A spring keeps the blade belt of a mower tight by pushing on the tip of a swinging steel arm. Design the piece on the arm that takes the spring's push; 200 a year.

The datum is the axis of a fixed M12 rod that runs through the spring and through this piece. The arm's top face lies 20 mm below it, and the arm's pivot 185 mm to the side. The arm swings 8 degrees either way from square to the rod, and the rod must never touch. The spring is 28 mm outside and 20 mm inside, and pushes with up to 780 N. Belt dust and some damp get in.

The hole decides whether this works. At 8 degrees the tip moves 1.8 mm toward the pivot, and the tilt of an 8 mm thick plate shifts its far face by another 1.1. With the rod's own 6.1 mm half width that makes 9.0 mm, so a 19 mm hole centred on the rod would leave 0.5 mm. That is too little: a weld places the plate only to about 1 mm, so it could fall 0.5 mm short and rub. The plate therefore stands 1.4 mm farther out on the arm, with its hole 186.4 mm from the pivot, and the model below draws it there, measured from the rod's axis. That leaves 1.9 mm at 8 degrees, and about 2 mm on the pivot's side with the arm square, so a weld that is 1 mm out still leaves 0.9 mm. The hole is also just smaller than the spring's 20 mm inside. With the plate there and the spring centred on the rod, it reaches at most 0.9 mm under the end coil's 4 mm wire, which keeps 3.1 mm of metal under it.

The plate is 32 mm wide and rises 16 mm above the rod, which covers the 28 mm spring. At its foot the push gives 780 N x 20 mm = 15.6 N m. With a section modulus of 341 mm³ that is 46 MPa, easy for S355 and low enough for a weld that sees the belt's vibration.

It is laser-cut, its two upper corners rounded to 10 mm, then welded upright on the arm and powder coated with it.

The part in build123d (millimetres):

```python
"""Idler lug. It stands on the arm's tip, and the spring presses on it round the rod.
Drawn lying flat, with the arm square: z is the rod's axis, x points away from the arm's pivot, and y points up from the arm."""

import math
from build123d import *

DECK_Z = 215
LINK_T = 10
BUSH_FLANGE = 1.5
BLADE_BELT_Z = 247
IDLER_LUG_W = 32
IDLER_LUG_T = 8
IDLER_LUG_HOLE = 19
IDLER_LUG_OUT = 1.4  # the plate and its hole stand this far outside the rod's axis, as the arm's swing draws them in
IDLER_ARM_Z = DECK_Z + BUSH_FLANGE + 0.5


def outline(corners):
    """A face through corners (x, y), or (x, y, radius) where the corner is rounded."""
    points, runs = [Vector(c[0], c[1]) for c in corners], []
    for k, (corner, point) in enumerate(zip(corners, points)):
        if len(corner) < 3 or not corner[2]:
            runs.append([point])
            continue
        back, ahead = (points[k - 1] - point).normalized(), (points[(k + 1) % len(points)] - point).normalized()
        half = math.radians(back.get_angle(ahead)) / 2
        reach = corner[2] / math.tan(half)
        runs.append([point + back * reach, point + (back + ahead).normalized() * (corner[2] / math.sin(half) - corner[2]), point + ahead * reach])
    edges = []
    for run, following in zip(runs, runs[1:] + runs[:1]):
        if len(run) == 3:
            edges.append(Edge.make_three_point_arc(*run))
        if (following[0] - run[-1]).length > 1e-5:
            edges.append(Edge.make_line(run[-1], following[0]))
    face = Face(Wire(edges))
    return face if face.normal_at().Z > 0 else -face


def holes(d, spots, plane=Plane.XY, depth=30):
    """Round holes through the sheet that lies on plane."""
    add([Solid.make_cylinder(d / 2, depth + 1, Plane(plane.from_local_coords((*spot, -1)), plane.x_dir, plane.z_dir)) for spot in spots], mode=Mode.SUBTRACT)


half, foot = IDLER_LUG_W / 2, IDLER_ARM_Z + LINK_T - BLADE_BELT_Z
with BuildPart() as lug:
    extrude(Pos(IDLER_LUG_OUT, 0, 0) * outline([(-half, foot), (half, foot), (half, half, 10), (-half, half, 10)]), IDLER_LUG_T)
    holes(IDLER_LUG_HOLE, [(IDLER_LUG_OUT, 0)])

result = lug.part
```
